Closes the palm side of a powered hand. Datum: wrist plate's top centre; x to the little finger, y to the palm, z to the fingers (mm).
- Back cover: meets it at y -1.2.
- Screw faces, M3: y 16.5 at x 0.5, z 47.9 and 67.1; y 0.5 at x 12.8, z 14. A tab on the wrist plate, x -25 to -22.6, has a sideways M3 at y 4, z 9.
- Thumb: upright 4 mm axle at x -17.5, y 8.5. Its clutch fills radius 7 from z 23 to 44. On a bracket 14 wide, z 33 to 41, it swings 95° from straight out sideways toward the palm; when upright it fills all beyond radius 11 at z 44 to 55, 22 at z 64 to 71, and 19 above 77.
- Fingers: 17.4 wide, bending 90° to the palm about x/y/z -30/-1.5/93.5, -10.5/-4.8/97, 9/-2.4/95, 28.5/-1/89.5; when bent they reach 9.1 below these pins. Each has a fixed block, 14 wide down to 10.5 under the pin, with its palm face 4 in front of the pin.
- Inside: a chassis plate, 33 wide at the wrist and 63.5 at the fingers, with its face at y 0.5; the thumb's swing drive, with its gears at x -26 to -2.5, z 49.7 to 65.3, up to y 17.6, its mount from there to x 3.5, z 45 to 70, up to y 16.5, and its motor on to x 31.8, z 52.5 to 62.5, up to y 6.
- It goes on from the palm side, with the axle in place.
- Handling loads only; 150 a year.

This is a thin free-form shell with hollows on both faces, and only 150 are needed a year, so I sinter it in PA12, seam down. Only hands load it, and a 1.5 mm wall is enough.

The thumb shapes it most. An open pocket from z 20 to 48.4 gives the clutch and bracket room to turn. Above it a hollow follows the space that the upright thumb sweeps, so that it can lie against the side of the index finger. A wall lines the pocket's sides and the hollow; toward the back the pocket stays open.

Below each finger the top edge steps down to 9.6 mm under the knuckle pin, each at its own height, and is notched for the fixed block that carries the finger.

A sleeve covers the axle below the pocket. It is slotted toward the back, so the cover slips over the axle from the palm side. Three screws sit in wells on 1.8 mm floors. At the wrist a boss behind the tab takes the end of the sideways screw, which pins that corner.

The part in build123d (millimetres):

```python
"""Palm cover. Its shape, with a pocket and a hollow for the thumb and a step under each finger"""

import math
from bisect import bisect
from functools import cache
from itertools import accumulate
from build123d import *

ADD = Mode.ADD
CUT = Mode.SUBTRACT
X, Y, Z = Vector(1, 0, 0), Vector(0, 1, 0), Vector(0, 0, 1)
CLEAR = {2: 2.2, 2.5: 2.7, 3: 3.2, 4: 4.3}
SWING_RANGE = 95
PLUG_FLANGE_D = 8.8
HOUSING_W = 14
HOUSING_PALM = 8.4
BAND_Z, BAND_W, BAND_R = 14, 1, 7.8
FRONT = BAND_Z + BAND_W
FORK_W = 9.2
FORK_R = 4
BLOCK_STEP = 16.6
SWING_X = -17.5
SWING_Y = 8.5
THUMB_Z = 37
SWING_Z = 57.5
MOUNT_T = 6
MOUNT_SCREW = 9.6
MOUNT_PALM = 8
FINGER_PITCH, INDEX_X = 19.5, -30
KNUCKLES = [(INDEX_X + i * FINGER_PITCH, y, z) for i, (y, z) in enumerate([(-1.5, 93.5), (-4.8, 97), (-2.4, 95), (-1, 89.5)])]
SKIN = [  # z, thumb side, little side, back, palm, fullness, fall toward the little finger
    (0.1, -22.8, 22.8, -15, 15, 2.9, 0), (14, -23.4, 24, -15.8, 15.6, 2.9, 0), (32, -27.9, 28.8, -17.8, 18, 3, 0),
    (52, -33.3, 34.3, -20, 20, 3.2, 0), (70, -37.6, 37.7, -21.3, 19.6, 3.6, 0.01), (82, -39.3, 38.2, -21.1, 16.5, 3.8, 0.04),
    (89, -39.3, 37.8, -19, 13, 3.9, 0.07), (94, -38.5, 36.8, -15, 9, 4, 0.09), (97, -37, 35, -10, 6, 4, 0.1)]
SKIN_MID, COVER_WALL, SEAM_Y, SEAM = 1, 1.5, -1.2, 0.2
SCREW_WELL_D, COVER_BOSS_D = 6.2, 8.4
THUMB_POCKET, THUMB_POCKET_R, AXLE_SLEEVE_R, AXLE_SLOT_R = (-7.5, 20, 48.4), 6, 4.4, 2.9
KEY_RELIEF = [(11, 44), (11, 55), (24, 64), (24, 71), (19, 77), (19, 100)]  # radius from the swing axle, z: room for the upright thumb; at 24 nothing is cut, as the skin ends at 20 there
KEY_RELIEF_Y, STEP_DROP, COVER_GAP = 0.1, 9.6, 0.3
LOW_PALM_SCREW = (12.8, 14)
CHASSIS_FACE = 0.5
CHASSIS_R = 2.6
CHASSIS_SIDES = [[(-16.5, 0), (-16.5, 18), (-32.5, 66)], [(16.5, 0), (16.5, 18), (31, 60)]]
PLATE_T = 4
TAB_X, TAB_T, TAB_Y, TAB_Z, TAB_R, TAB_BOSS = -25, 2.4, 4, 9, 4, (6.5, 19.5)  # the tab on the thumb side, and the radius and top of the cover's boss behind it


def sin(a):
    return math.sin(math.radians(a))


def cos(a):
    return math.cos(math.radians(a))


def along(at, way):
    """A place at `at` whose z points along `way`."""
    return Plane(Vector(at), z_dir=Vector(way)).location


def turned(profile):
    """The solid that an outline of (radius, z) gives about z."""
    return Solid.revolve(Face(Wire.make_polygon([(r, 0, z) for r, z in profile])), 360, Axis.Z)


def hole(at, way, d, depth, mouth=0, point=False):
    """A hole from `at` along `way`; mouth: the width of its 45 degree lead-in; point: it ends in a drill's cone."""
    r = d / 2
    rim = [(r + mouth, 0), (r, mouth)] if mouth else [(r, 0)]
    add(along(at, way) * turned([(0, 0), *rim, (r, depth), (0, depth + 0.6 * r * point)]), mode=CUT)


def slab(xs, ys, zs, mode=ADD):
    """A box between these bounds."""
    add(Solid.make_box(*(abs(b - a) for a, b in (xs, ys, zs)), Plane((min(xs), min(ys), min(zs)))), mode=mode)


def rod(at, way, d, length, mode=ADD):
    add(along(at, way) * Solid.make_cylinder(d / 2, length), mode=mode)


def hull(discs):
    """The face round discs (x, y, radius), listed anticlockwise; a radius of 0 is a corner."""
    ends = []
    for (x0, y0, r0), (x1, y1, r1) in zip(discs, discs[1:] + discs[:1]):
        out = math.atan2(y1 - y0, x1 - x0) - math.acos((r0 - r1) / math.hypot(x1 - x0, y1 - y0))
        ends.append(out)
    on = lambda disc, a: Vector(disc[0] + disc[2] * math.cos(a), disc[1] + disc[2] * math.sin(a))
    edges = []
    for k, disc in enumerate(discs):
        a, b = ends[k - 1], ends[k]
        if disc[2]:
            edges.append(Edge.make_three_point_arc(on(disc, a), on(disc, a + (b - a) % math.tau / 2), on(disc, b)))
        edges.append(Edge.make_line(on(disc, b), on(discs[(k + 1) % len(discs)], b)))
    return Face(Wire(edges))


def panel(width, height, r):
    """A rectangle with round corners."""
    x, y = width / 2 - r, height / 2 - r
    return hull([(x, -y, r), (x, y, r), (-x, y, r), (-x, -y, r)])


def prism(face, z0, z1, mode=ADD):
    extrude(Pos(0, 0, z0) * face, z1 - z0, dir=Z, mode=mode)


def across(face, x0, x1, mode=ADD):
    """A side view (y, z) drawn across x."""
    extrude(Plane.YZ.offset(x0) * face, x1 - x0, dir=X, mode=mode)


def through(face, y0, y1, mode=ADD):
    """A front view (x, z) drawn along y."""
    extrude(Plane.XZ.offset(-y0) * face, y1 - y0, dir=Y, mode=mode)


def oval(z, x0, x1, y0, y1, n, fall, mid):
    """A section at height z, widest at y = mid; n: 2 an ellipse, 4 nearly square; it falls by so much along x."""
    x, half, edges = (x0 + x1) / 2, (x1 - x0) / 2, []
    for deep in (y0 - mid, y1 - mid):
        flat = [(x + half * math.copysign(abs(cos(a)) ** (2 / n), cos(a)), mid + deep * (sin(a) ** (2 / n) if 0 < a < 180 else 0)) for a in (k / 2 for k in range(361))]
        fine = [Vector(u, v, z - fall * u) for u, v in flat]
        run = [0, *accumulate((b - a).length for a, b in zip(fine, fine[1:]))]
        spots = [(bisect(run, s := run[-1] * k / 12) - 1, s) for k in range(1, 12)]
        points = [fine[0], *(fine[i] + (fine[i + 1] - fine[i]) * ((s - run[i]) / (run[i + 1] - run[i])) for i, s in spots), fine[-1]]
        ways = [Y * math.copysign(run[-1] / 12, deep) * way for way in (1, -1)]
        edges.append(Edge.make_spline(points, ways, parameters=list(range(13)), scale=False))
    return Wire(edges)


def even(rows, count):
    """Rows at even steps on curves through the given ones that never overshoot them."""
    steps = [math.hypot(b[0] - a[0], max(abs(v - u) for u, v in zip(a[1:5], b[1:5]))) for a, b in zip(rows, rows[1:])]
    rates = [[(v - u) / h for u, v in zip(a, b)] for a, b, h in zip(rows, rows[1:], steps)]
    slopes = [rates[0], *([2 * p * q / (p + q) if p * q > 0 else 0 for p, q in zip(a, b)] for a, b in zip(rates, rates[1:])), rates[-1]]
    out = []
    for i in range(count):
        s, k = i * sum(steps) / (count - 1), 0
        while k < len(steps) - 1 and s > steps[k]:
            s, k = s - steps[k], k + 1
        t, h = s / steps[k], steps[k]
        out.append([(1 + 2 * t) * (1 - t) ** 2 * a + t * (1 - t) ** 2 * h * p + t * t * (3 - 2 * t) * b + t * t * (t - 1) * h * q for a, b, p, q in zip(rows[k], rows[k + 1], slopes[k], slopes[k + 1])])
    return out


def sculpted(rows, mid, wall=0, count=14):
    """A smooth body through rows (z, x0, x1, y0, y1, n, fall); with wall, the room in it, open below and closed above."""
    if wall:
        near = [(rows[max(k - 1, 0)], rows[min(k + 1, len(rows) - 1)]) for k in range(len(rows))]
        inset = lambda i, a, b: wall * math.hypot(1, (b[i] - a[i]) / (b[0] - a[0])) * (1 if i % 2 else -1)
        rows = [[r[0], *(r[i] + inset(i, *pair) for i in range(1, 5)), *r[5:]] for r, pair in zip(rows, near)]
        part = wall / (rows[-1][0] - rows[-2][0])
        rows[-1] = [b + (a - b) * part for a, b in zip(rows[-2], rows[-1])]
        rows[0][0] -= 1
    return Solid.make_loft([oval(*r, mid) for r in even(rows, count)])


MOUNT_X = SWING_X + FRONT + MOUNT_T / 2
MOUNT_SCREWS = [(MOUNT_X, SWING_Z + s * MOUNT_SCREW) for s in (-1, 1)]
PALM_SCREWS = [*((x, z, SWING_Y + MOUNT_PALM) for x, z in MOUNT_SCREWS), (*LOW_PALM_SCREW, CHASSIS_FACE)]  # x, z, y of the face below
PALM_BOSS_T = 1.8


def rounded(points, radius):
    """A face through these corners, each rounded by `radius`, or by its own if that is a list; 0 leaves it sharp."""
    with BuildSketch() as outline:
        Polygon(*points, align=None)
        for k, at in enumerate(points):
            if r := radius[k] if isinstance(radius, list) else radius:
                fillet(outline.vertices().sort_by_distance((*at, 0))[0], r)
    return outline.face()


def chassis_outline():
    left, right = CHASSIS_SIDES
    tops = [(x, z - BLOCK_STEP) for x, _, z in KNUCKLES]
    crest = [(right[-1][0], tops[-1][1])] + [(x + s * (FORK_W / 2 + 1.5), z) for x, z in tops[::-1] for s in (1, -1)][1:-1] + [(left[-1][0], tops[0][1])]
    points = [*right, *crest, *left[::-1]]
    return rounded(points, [0, 8, 8, 0.5] + [CHASSIS_R] * 6 + [0.5, 8, 8, 0])


@cache
def skin(wall=0):
    return sculpted(SKIN, SKIN_MID, wall)


def cover_boss(x, z, seat, head, way):
    """A screw's boss from the face that it bears on out to the skin; head: where the screw's head sits."""
    add((along((x, seat, z), way) * Solid.make_cylinder(COVER_BOSS_D / 2, 30)) & skin(COVER_WALL / 2))
    hole((x, head, z), way, SCREW_WELL_D, 30)
    hole((x, seat, z), way, CLEAR[3] + 0.2, 30)


def thumb_pocket(grow):
    x, z0, z1 = THUMB_POCKET
    return Pos(x + grow - 30, (z0 + z1) / 2) * panel(60, z1 - z0 + 2 * grow, THUMB_POCKET_R + grow)


def key_relief(grow):
    """What the upright thumb fills as it swings."""
    with BuildSketch(mode=Mode.PRIVATE) as outline:
        Polygon(*[(-r, z) for r, z in [*KEY_RELIEF, (40, KEY_RELIEF[-1][1]), (40, KEY_RELIEF[0][1])]], align=None)
        if grow:
            offset(amount=grow, kind=Kind.INTERSECTION)
    side = Plane.XZ * outline.face()
    past = Rot(0, 0, -SWING_RANGE) * Solid.extrude(side, Y * (PLUG_FLANGE_D / 2 + COVER_GAP - grow))
    swept = Solid.revolve(side, SWING_RANGE, Axis((0, 0, 0), -Z)).fuse(Solid.extrude(side, Y * (KEY_RELIEF_Y - grow - SWING_Y)), past)
    return Pos(SWING_X, SWING_Y) * swept


def tab_outline(grow=0):
    r = TAB_R + grow
    return hull([(TAB_Y, TAB_Z, r), (TAB_Y - r, -PLATE_T, 0), (TAB_Y + r, -PLATE_T, 0)])


steps = [((x - FINGER_PITCH / 2 - 5 * (i == 0), x + FINGER_PITCH / 2 + 5 * (i == 3)), y + FORK_R + 0.5, z - STEP_DROP) for i, (x, y, z) in enumerate(KNUCKLES)]
(boss_r, boss_top), foot, notch = TAB_BOSS, SKIN[0][0], HOUSING_W / 2 + COVER_GAP
with BuildPart() as room:
    add(skin(COVER_WALL))
    through(thumb_pocket(COVER_WALL), -5, 30, CUT)
    add(key_relief(COVER_WALL), mode=CUT)
    for (x0, x1), y, z in steps:
        slab((x0 - COVER_WALL, x1 + COVER_WALL), (-30, 30), (z - COVER_WALL, 130), CUT)
with BuildPart() as part:
    add(skin())
    add(room.part, mode=CUT)
    rod((SWING_X, SWING_Y, foot + 0.1), Z, 2 * AXLE_SLEEVE_R, THUMB_POCKET[1])
    with BuildPart() as boss:  # behind the wrist plate's tab, whose screw pins it
        across(hull([(TAB_Y, boss_top - boss_r, boss_r), (TAB_Y - boss_r, foot + 0.2, 0), (TAB_Y + boss_r, foot + 0.2, 0)]), TAB_X, SWING_X)
        fillet(boss.edges().group_by(Axis.X)[0].sort_by(Axis.Z)[1:], COVER_WALL)
    across(tab_outline(COVER_GAP), TAB_X - 1, TAB_X + TAB_T + COVER_GAP, CUT)
    slab((TAB_X - 1, TAB_X + TAB_T + COVER_GAP), (-5, TAB_Y), (0, TAB_Z + TAB_R + COVER_GAP), CUT)
    hole((TAB_X, TAB_Y, TAB_Z), X, CLEAR[3], SWING_X - TAB_X)
    through(thumb_pocket(0), -5, 30, CUT)
    add(key_relief(0), mode=CUT)
    through(offset(chassis_outline(), COVER_GAP, mode=Mode.PRIVATE).face(), -5, CHASSIS_FACE + COVER_GAP, CUT)
    prism(hull([(SWING_X, SWING_Y, AXLE_SLOT_R), (SWING_X - AXLE_SLOT_R, -5, 0), (SWING_X + AXLE_SLOT_R, -5, 0)]), -1, SWING_Z, CUT)
    for (x0, x1), y, z in steps:
        slab((x0, x1), (-30, 30), (z, 130), CUT)
    for (x, _, _), (_, y, z) in zip(KNUCKLES, steps):
        slab((x - notch, x + notch), (-30, y), (z - COVER_WALL - 0.1, 130), CUT)
    slab((-50, 50), (-30, SEAM_Y + SEAM / 2), (-5, 130), CUT)
    slab((THUMB_POCKET[0] - 1, THUMB_POCKET[0] + 3), (-5, 3), (THUMB_Z - 3, THUMB_Z + 4), CUT)  # the way of the thumb's lead
    for x, z, seat in PALM_SCREWS:
        cover_boss(x, z, seat, seat + PALM_BOSS_T, Y)
    band = BAND_R + COVER_GAP  # the bosses stand clear of the swing drive
    slab((SWING_X, SWING_X + FRONT + COVER_GAP), (SWING_Y, SWING_Y + HOUSING_PALM + COVER_GAP), (SWING_Z - band, SWING_Z + band), CUT)

result = part.part
```
